- Closes the top of a robotic mower's electronics tub to IP56, and carries the controls.
- Positions from the ground under the wheel axle: x rearward, z up, mm.
- Seat: the tub's rim at z 124.3, around an opening from x −286 to 106 and up to 236 wide; soft cord underneath. Sixteen 3.9 mm screws go down into the tub, 11.5 outside the opening.
- Height knob: 14 mm shaft at x −125, with nine settings 37.5° apart; the knob's sprung 4 mm ball runs at radius 19. The gear below reaches z 176.9; the pinion beside it, on the lead screw at x −69, reaches z 176 and must be kept from rising.
- Lid: hinge pin 4 × 80 at x −26, z 200; its eyes start at y ±33.6. It opens 100°.
- Stop button: 6 mm stem at x 11, travel 5, pressed up to 35 off-centre with 20 N. A magnet in it is read from inside.
- Two charging plates 34 × 30, undersides at z 148, at x 103, y ±23.5; their 6.3 × 0.8 tabs pass down through the cover at x 85.4.
- Keypad with four keys and four lamps at x −203; snap-in main switch 21 × 15 at x −80, y −43; two M3 rain electrodes at x 41, y 0 and 10, open to the sky.
- Lift sensor 25.5 × 11 on top at x −314, its lead entering at x −269.5, y −46; two bump-sensor boards 20 × 13 inside, at x −263, y −61 and x 50, y 23; a 6 × 3 magnet at x −236 that holds the lid shut.
- Outdoors, hosed down; 20,000 needed yearly.

The cover follows what lies under it in steps: a ledge at 146, a deck at 169, a console at 184 and the button's plinth at 206. It is moulded in ASA with walls of mostly 4 mm. Behind the lid, round the stop button and the rain electrodes, the cover lies open to the sun, which makes ABS brittle; ASA withstands it. Two slides form the pin holes in the hinge lugs; everything else draws vertically.

The lugs are 3.7 thick at the pin and end there at y 33.1, beside the lid's eyes. Their holes are 3.96, so they grip the 4 mm pin. A second pin 23 mm from the hinge stops the open lid.

The button's guide takes two bushes, 50 end to end. A 20 N push 35 off-centre then loads each with 20 × 35/44 = 16 N. An O-ring groove lies above them. The button's magnet is read through a closed wall, so its sensor needs no hole.

Nine dimples, 0.6 deep, set the cutting height. The charging plates lie on raised pads, with a drain between them so that water does not bridge the contacts.

The model, in FreeCAD:

```python
"""Cover, moulded in ASA."""

import math
import FreeCAD as App
import Part
from FreeCAD import Vector

SPINDLE_X = -125
CUT_HEIGHT, CUT_RANGE = 30, (20, 60)
HINGE_X = -26
HINGE_Z = 200
STOP_X = 11
SHANK_D = 6  # of the button's stem, an ISO 7379 shoulder screw
CATCH_D = 6
MAGNET_PLAY = 0.15
SHELL_MAGNETS = [(-263, -61, 151), (50, 23, 179.5)]
LUG_Y = 29
LUG_T = 4.4
LUG_R = 4
PIN_D = 4
PIN_L = 80
LID_STOP = (-48.7, 196.3)  # x and z of the pin on which the open lid's skirt lands
CATCH_X = -236  # the magnets that keep it shut
BUTTON = [(-19, 0, 300), (-17, 43, 13), (12, 38, 22), (23, 0, 60)]
BUTTON_WALL = 2.4
PLINTH_Z, SPRING_Z, SPRING_SEAT, STOP_MAGNET_Y = 206, 197, (6.4, 14, 1.2), 19
STEM_Z, STEM_L, STEM_GROOVE, STOP_BUSH = 203.6, 60, 2, (8, 6)  # the stem's top and length, its O-ring's groove, its bushes' outside and length
STEM_FOOT, SEAT_Z = STEM_Z - STEM_L, SPRING_Z - SPRING_SEAT[2]
WALL = 4
BLEND = WALL / 2  # in the corners between walls
RIM_Z = 122
FLANGE_W = 17
SCREW_OUT = 11.5
BASIN_X = -286
NOSE = [(-370, 0, 400), (-366, 65, 26)]
SIDES = [(-228, 83, 150), (-62, 118, 60), (48, 118, 14), (64, 96, 22), (106, 96, 16)]
BASIN = [(BASIN_X, NOSE[1][1] + (SIDES[0][1] - NOSE[1][1]) * (BASIN_X - NOSE[1][0]) / (SIDES[0][0] - NOSE[1][0]), 7), *SIDES]
GROOVE_D = 2.3
COVER_Z = RIM_Z + GROOVE_D
LEDGE_Z, DECK_Z, TERRACE_Z, CONSOLE_Z = 146, 169, 174.5, 184
LEDGE = [(*BASIN[0][:2], 11), *SIDES]
TERRACE = [(-11, 69, 8), (62, 35, 28)]
DOME = [(-283, 0, 44), (-256, 52, 70), (-180, 80, 200), (-90, 89, 200), (-10, 78, 90), (69, 40, 36)]
CONSOLE = [(-247, 0, 30), (-234, 36, 36), (-185, 58, 100), (-112, 67, 150), (-64, 56, 16), (-44, 20, 8)]
PLATE_X, PLATE_Y, PLATE_FACE, PLATE_T, PAD_Z = 103, 23.5, (34, 30, 2), 0.8, LEDGE_Z + 2  # charging plates: across the mower, along it, corner
DOCK_PLINTH = [(90, 42), (120, 42, 4)]
TAB_OUT = 18
TAB_W = 6.3
TAB_X = PLATE_X - TAB_OUT + PLATE_T / 2
DROP_SENSOR, SENSOR_SIZE, SENSOR_HOLES = (-314, 0), (11, 25.5, 3), [(0, -8.5), (0, 8.5)]  # the lift sensor, beside the caster's stem
GROMMET_AT = (-269.5, -46)
GROMMET_D = 8
RAIN = [(41, 0), (41, 10)]
SWITCH_AT = (-80, -43)
SWITCH_PANEL = 2
BIG_CLEAR = 4.5
SMALL_PILOT, SMALL_BOSS = 2.3, 6.2  # for 2.9 thread-forming screws
MODULE, GEAR_TEETH, PINION_TEETH, LEAD = 1, 96, 16, 8
SCREW_X = SPINDLE_X + MODULE * (GEAR_TEETH + PINION_TEETH) / 2
MM_PER_DEGREE = LEAD * GEAR_TEETH / PINION_TEETH / 360
GEAR_Z = 169
GEAR_W = 6.5
KNOB_SHAFT = 14
KNOB_R = 27
DETENT_R = 19
DETENT_BALL = 4
DIMPLE = 0.6
HEIGHT_STEP = 5
PCB_T = 1.6
KEY_H, KEY_GAP, KEY_HOLE = 9.5, 0.2, 14  # the gap under the film also takes up the keys' solder
KEYPAD_AT = (-203, 0, CONSOLE_Z - KEY_H - KEY_GAP - PCB_T)
KEYPAD_HOLES = [(-19, -22), (-19, 22), (19, 0)]
KEYS = [(x, y) for x in (-13, 5) for y in (-9, 9)]
LAMPS = [(x, y) for x in (-6, 4) for y in (-21, 21)]
HALL_SIZE, HALL_HOLE, HALL_BOSS = (20, 13), (-5.5, 0), 6
HALLS = [(STOP_X - 1, STOP_MAGNET_Y - 1, PLINTH_Z), (*SHELL_MAGNETS[0][:2], LEDGE_Z), (*SHELL_MAGNETS[1][:2], TERRACE_Z)]


def slope(degrees):
    return math.tan(math.radians(degrees))


def polar(r, degrees):
    return r * math.cos(math.radians(degrees)), r * math.sin(math.radians(degrees))


def both_sides(half):
    """A whole outline, anticlockwise, from its right half listed front to rear."""
    return [(p[0], -p[1], *p[2:]) for p in half] + [p for p in half[::-1] if p[1]]


def box_outline(length, width, radius, x=0, y=0):
    return [(x + i * length / 2, y + j * width / 2, radius) for i, j in ((-1, -1), (1, -1), (1, 1), (-1, 1))]


def outline(corners, z, grow=0.0):
    """An anticlockwise polygon with rounded corners (x, y, radius) at height z, grown all round."""
    points, ends = [Vector(c[0], c[1], z) for c in corners], []
    for k, p in enumerate(points):
        a, b = (p - points[k - 1]).normalize(), (points[(k + 1) % len(points)] - p).normalize()
        turn = math.atan2(a.cross(b).z, a.dot(b))
        out = Vector(a.y + b.y, -a.x - b.x, 0).normalize()
        p = p + out * (grow / math.cos(turn / 2))
        r = max(corners[k][2] + math.copysign(1, turn) * grow, 0.3) if corners[k][2:] and corners[k][2] else 0
        leg = r * abs(math.tan(turn / 2))
        ends.append((p - a * leg, p - out * math.copysign(r / math.cos(turn / 2) - r, turn), p + b * leg))
    edges = []
    for k, (start, middle, end) in enumerate(ends):
        if not ends[k - 1][2].isEqual(start, 1e-5):
            edges.append(Part.LineSegment(ends[k - 1][2], start).toShape())
        if not start.isEqual(end, 1e-5):
            edges.append(Part.Arc(start, middle, end).toShape())
    return Part.Wire(edges)


def drafted(corners, z0, z1, draft, grow=0.0, edge=0.0):
    """An outline drawn from z0 to z1; it narrows toward z1 by the draft, and its edge there may be rounded."""
    solid = Part.makeLoft([outline(corners, z0, grow), outline(corners, z1, grow - abs(z1 - z0) * slope(draft))], True, True)
    return solid.makeFillet(edge, [e for e in solid.Edges if abs(e.CenterOfMass.z - z1) < 1e-4]) if edge else solid


def turned(profile):
    """A profile (r, z, and a radius where the corner is rounded) revolved about z."""
    return Part.Face(upright(profile)).revolve(Vector(0, 0, 0), Vector(0, 0, 1), 360)


def pins(places, d, z0, z1, draft=0.0):
    """A round boss or core pin at each place: d across at z0, narrowing toward z1 by the draft."""
    r1 = d / 2 - abs(z1 - z0) * slope(draft)
    return [turned([(0, z0), (d / 2, z0), (r1, z1), (0, z1)]).translated(Vector(p[0], p[1], 0)) for p in places]


def holes(places, d, mouth, floor):
    """A cored hole at each place: d across half-way down, with the least draft."""
    return pins(places, d + abs(floor - mouth) * slope(0.6), mouth, floor, 0.6)


def seats(places, d, mouth, floor, lead):
    """A seat without draft at each place, behind a lead-in."""
    profile = [(0, mouth), (d / 2 + lead, mouth), (d / 2, mouth + math.copysign(lead, floor - mouth)), (d / 2, floor), (0, floor)]
    return [turned(profile).translated(Vector(p[0], p[1], 0)) for p in places]


def merged(base, radius, *features):
    """The base with features on it, each blended into it round its root."""
    whole = base.fuse(list(features)).removeSplitter().Solids[0]
    old = Part.Compound([e for shape in (base, *features) for e in shape.Edges])
    roots = []
    for e in whole.Edges:
        middle = Part.Vertex(e.valueAt((e.FirstParameter + e.LastParameter) / 2))
        if middle.distToShape(old)[0] > 1e-3:
            roots.append(e)
    return whole.makeFillet(radius, roots)


def terraced(base, *tiers):
    """Bodies that stand each on the one before, with the radius of the blend round its foot."""
    for tier, radius in tiers:
        base = merged(base, radius, tier)
    return base


def slab(x0, x1, y0, y1, z0, z1):
    return Part.makeBox(x1 - x0, y1 - y0, z1 - z0, Vector(x0, y0, z0))


def across(wire, y0, y1):
    """A wire at y = 0, drawn from y0 to y1."""
    return Part.Face(wire).extrude(Vector(0, y1 - y0, 0)).translated(Vector(0, y0, 0))


def upright(corners):
    """A side profile with rounded corners (x, z, radius), as a wire at y = 0."""
    return outline(corners, 0).rotated(Vector(0, 0, 0), Vector(1, 0, 0), 90)


def left_and_right(shape):
    return [shape, shape.mirror(Vector(0, 0, 0), Vector(0, 1, 0))]


def crosswise(d, at, y0, y1):
    """A pin or its hole along y, at a place (x, z)."""
    return Part.makeCylinder(d / 2, y1 - y0, Vector(at[0], y0, at[1]), Vector(0, 1, 0))


def on_flange(side, part):
    """A screw's place on the flange, that part of the way along a side of the basin."""
    corners = [(BASIN_X, 0), *BASIN, (BASIN[-1][0], 0)]
    a, b = Vector(*corners[side][:2], 0), Vector(*corners[side + 1][:2], 0)
    way = (b - a).normalize()
    spot = a + (b - a) * part + Vector(-way.y, way.x, 0) * SCREW_OUT
    return spot.x, spot.y


COVER_SCREWS = both_sides([on_flange(*s) for s in ((0, 0.45), (1, 0.5), (2, 0.25), (2, 0.65), (3, 0.12), (3, 0.96), (5, 0.5), (6, 0.5))])


def spots(at, places):
    return [(at[0] + x, at[1] + y) for x, y in places]


def hinge_lug():
    """It carries the lid's hinge pin and, ahead of it, the stop pin."""
    foot, (x, z) = DECK_Z - 1, LID_STOP
    side = [(x - 6.5, foot), (HINGE_X + LUG_R + 1, foot), (HINGE_X + LUG_R, HINGE_Z + LUG_R + 0.3, LUG_R), (x - 5.5, z + 5.5, 5)]
    return across(upright(side), 0, 40).common(drafted(box_outline(80, LUG_T, 0, HINGE_X, LUG_Y + LUG_T / 2), foot, HINGE_Z + 6, 0.6))


LID_PINS, PIN_HOLE = ((HINGE_X, HINGE_Z), LID_STOP), PIN_D - 0.04  # both are pressed in


def knob_angle(height):
    """Where the knob's pointer stands at a cutting height."""
    return (height - CUT_HEIGHT) / MM_PER_DEGREE


basin, ledge, dome, terrace, console = (both_sides(half) for half in (BASIN, LEDGE, DOME, TERRACE, CONSOLE))
plinth, thin = [(STOP_X + x, y, r) for x, y, r in both_sides(BUTTON)], BUTTON_WALL / 2
under, plates, pad = CONSOLE_Z - WALL, (-PLATE_Y, PLATE_Y), (PLATE_FACE[1] + 6, PLATE_FACE[0] + 1, 3)
sensor_screws = spots(DROP_SENSOR, SENSOR_HOLES)
settings = [knob_angle(h) for h in range(CUT_RANGE[0], CUT_RANGE[1] + 1, HEIGHT_STEP)]

# Flange and lip, then ledge with the charging plates' plinth, deck, console, terrace and the button's plinth; the plates' seats
ledge_body = drafted(ledge, COVER_Z + 1, LEDGE_Z, 2, -3.5, edge=WALL + BLEND)
ledge_body = ledge_body.fuse(drafted(both_sides(DOCK_PLINTH), COVER_Z + 1, LEDGE_Z, 1)).removeSplitter()
cover = terraced(
    drafted(basin, COVER_Z, COVER_Z + WALL, 1.5, FLANGE_W),
    (drafted(ledge, COVER_Z + 1, RIM_Z - 1.5, 2, -WALL - 0.3), 1.5),
    (ledge_body, BLEND),
    (drafted(dome, LEDGE_Z - 1, DECK_Z, 6, edge=5), BLEND),
    (drafted(console, DECK_Z - 1, CONSOLE_Z, 3, edge=4.5), BLEND),
    (drafted(terrace, DECK_Z - 1, TERRACE_Z, 10, edge=2), BLEND),
    (drafted(plinth, DECK_Z - 1, PLINTH_Z, 1.5, -BUTTON_WALL - 0.4, edge=2), thin),
)
cover = cover.fuse([drafted(box_outline(*pad, PLATE_X - 2, y), LEDGE_Z - 2, PAD_Z, 1.5) for y in plates])
cover = cover.fuse(left_and_right(merged(slab(LID_STOP[0] - 10, HINGE_X + 9, LUG_Y - 3, LUG_Y + LUG_T + 3, DECK_Z - 2, DECK_Z), 1.5, hinge_lug())))
cover = cover.cut(terraced(
    drafted(ledge, RIM_Z - 2, LEDGE_Z - WALL, 2, -3.3 - WALL, edge=BLEND),
    (drafted(dome, LEDGE_Z - 5, DECK_Z - WALL, 6, 0.4 - WALL, edge=BLEND), WALL + BLEND),
    (drafted(console, DECK_Z - 5, under, 3, 0.2 - WALL, edge=BLEND), WALL + BLEND),
    (drafted(terrace, DECK_Z - 5, TERRACE_Z - WALL, 10, 0.7 - WALL, edge=BLEND), WALL),
    (drafted(plinth, DECK_Z - 5, PLINTH_Z - WALL, 1.5, -2 * BUTTON_WALL - 0.4, edge=thin), BUTTON_WALL),
))
cover = cover.cut(holes(COVER_SCREWS, BIG_CLEAR, COVER_Z, COVER_Z + WALL))

# The button's spring well, the groove of its O-ring, and the stem's guide with a bush at each end
groove, bush, (upper, lower) = SHANK_D / 2 + 1.3, STOP_BUSH[0] / 2, (SEAT_Z - STEM_GROOVE - STOP_BUSH[1], STEM_FOOT + STOP_BUSH[1])
cover = cover.fuse(pins([(STOP_X, 0)], 20.6, PLINTH_Z - 1, SEAT_Z - 3, 1) + pins([(STOP_X, 0)], 13.6, SEAT_Z - 2, STEM_FOOT, 0.6))
well = turned([(0, STEM_FOOT), (bush + 0.4, STEM_FOOT), (bush, STEM_FOOT + 0.4), (bush, lower), (bush - 0.3, lower), (bush - 0.7, upper), (bush, upper),
               (bush, SEAT_Z - STEM_GROOVE - 0.3), (groove, SEAT_Z - STEM_GROOVE), (groove, SEAT_Z), (7.6, SEAT_Z), (7.8, PLINTH_Z), (0, PLINTH_Z)])
cover = cover.cut(well.translated(Vector(STOP_X, 0, 0)))

# The holes of the lid's pins and the seat of its magnet
cover = cover.fuse(pins([(CATCH_X, 0)], 10, under + 1, under - 2, 3))
cover = cover.cut([*(crosswise(PIN_HOLE, at, -PIN_L / 2, PIN_L / 2) for at in LID_PINS),
                   *seats([(CATCH_X, 0)], CATCH_D + MAGNET_PLAY, CONSOLE_Z, CONSOLE_Z - 3.3, 0.3)])

# A tongue for the lift sensor, and the hole of its lead's grommet
cover = cover.fuse([drafted(box_outline(24, SENSOR_SIZE[1] + 5, 3, DROP_SENSOR[0] + 6.5), COVER_Z, COVER_Z + WALL, 1.5),
                    *pins(sensor_screws, SMALL_BOSS, COVER_Z + 1, COVER_Z - 5.5, 1)])
cover = cover.cut(holes(sensor_screws, SMALL_PILOT, COVER_Z + WALL, COVER_Z - 3.5) + holes([GROMMET_AT], GROMMET_D, LEDGE_Z, LEDGE_Z - WALL))

# The knob's bearing, with a dimple and a tick for each height
spindle = [(SPINDLE_X, 0)]
cover = cover.fuse(pins(spindle, KNOB_SHAFT + 7, under + 1, GEAR_Z + 8, 2))
cover = cover.cut(holes(spindle, KNOB_SHAFT + 0.25, GEAR_Z + 8, CONSOLE_Z) + pins(spindle, KNOB_SHAFT + 2.35, CONSOLE_Z, CONSOLE_Z - 1.8))
cover = cover.cut([Part.makeSphere(DETENT_BALL / 2, Vector(SPINDLE_X + x, y, CONSOLE_Z + DETENT_BALL / 2 - DIMPLE))
                   for x, y in (polar(DETENT_R, a) for a in settings)])
tick = slab(KNOB_R + 2, KNOB_R + 8, -0.6, 0.6, CONSOLE_Z - 0.4, CONSOLE_Z)
cover = cover.cut([tick.rotated(Vector(0, 0, 0), Vector(0, 0, 1), a).translated(Vector(SPINDLE_X, 0, 0)) for a in settings])

# A ring that keeps the pinion on the lead screw
cover = cover.fuse(pins([(SCREW_X, 0)], 11, under + 1, GEAR_Z + GEAR_W + 1.2, 2)[0].cut(pins([(SCREW_X, 0)], 7, GEAR_Z + GEAR_W, under, 2)))

# Keys, lamps, main switch, rain electrodes and charging plates
cover = cover.cut(holes(spots(KEYPAD_AT, KEYS), KEY_HOLE, under, CONSOLE_Z) + holes(spots(KEYPAD_AT, LAMPS), 3.4, under, CONSOLE_Z)
                  + holes(RAIN, 3.2, TERRACE_Z - WALL, TERRACE_Z))
cover = cover.cut([drafted(box_outline(19.2, 12.9, 0, *SWITCH_AT), CONSOLE_Z, under, -1),
                   drafted(box_outline(24, 16, 1, *SWITCH_AT), CONSOLE_Z - SWITCH_PANEL, under - BLEND, -2)])
cover = cover.cut([drafted(box_outline(14.5, PLATE_FACE[0] - 3, 2.5, PLATE_X + 6, y), PAD_Z, COVER_Z + WALL, 1, edge=1.5) for y in plates])
cover = cover.cut(drafted(box_outline(30, 10.6, 2.5, PLATE_X + 13.8), PAD_Z, COVER_Z + WALL, 1, edge=1.5))  # a drain between the plates
cover = cover.cut([drafted(box_outline(PLATE_T + 0.4, TAB_W + 0.2, 0, TAB_X, y), LEDGE_Z - WALL, PAD_Z, -0.6) for y in plates])
cover = cover.cut([drafted(box_outline(3, TAB_W + 1, 0, TAB_X + 0.5, y), PAD_Z - 1, PAD_Z, -2) for y in plates])

# Bosses for the keypad and the Hall boards, and two pegs that square each Hall board
for x, y, z in HALLS:
    cover = cover.fuse(pins([(x + 3, y + way * (HALL_SIZE[1] / 2 + 1.7)) for way in (-1, 1)], 3, z - WALL - HALL_BOSS - 1.2, z - WALL + 1, -1))
for places, wall, end in [(spots(KEYPAD_AT, KEYPAD_HOLES), under, KEYPAD_AT[2] + PCB_T), *((spots(h, [HALL_HOLE]), h[2] - WALL, h[2] - WALL - HALL_BOSS) for h in HALLS)]:
    cover = cover.fuse(pins(places, SMALL_BOSS, end, wall + 1, -1))
    cover = cover.cut(holes(places, SMALL_PILOT, end, end + 8.5))

result = cover.removeSplitter()
Part.show(result)
```
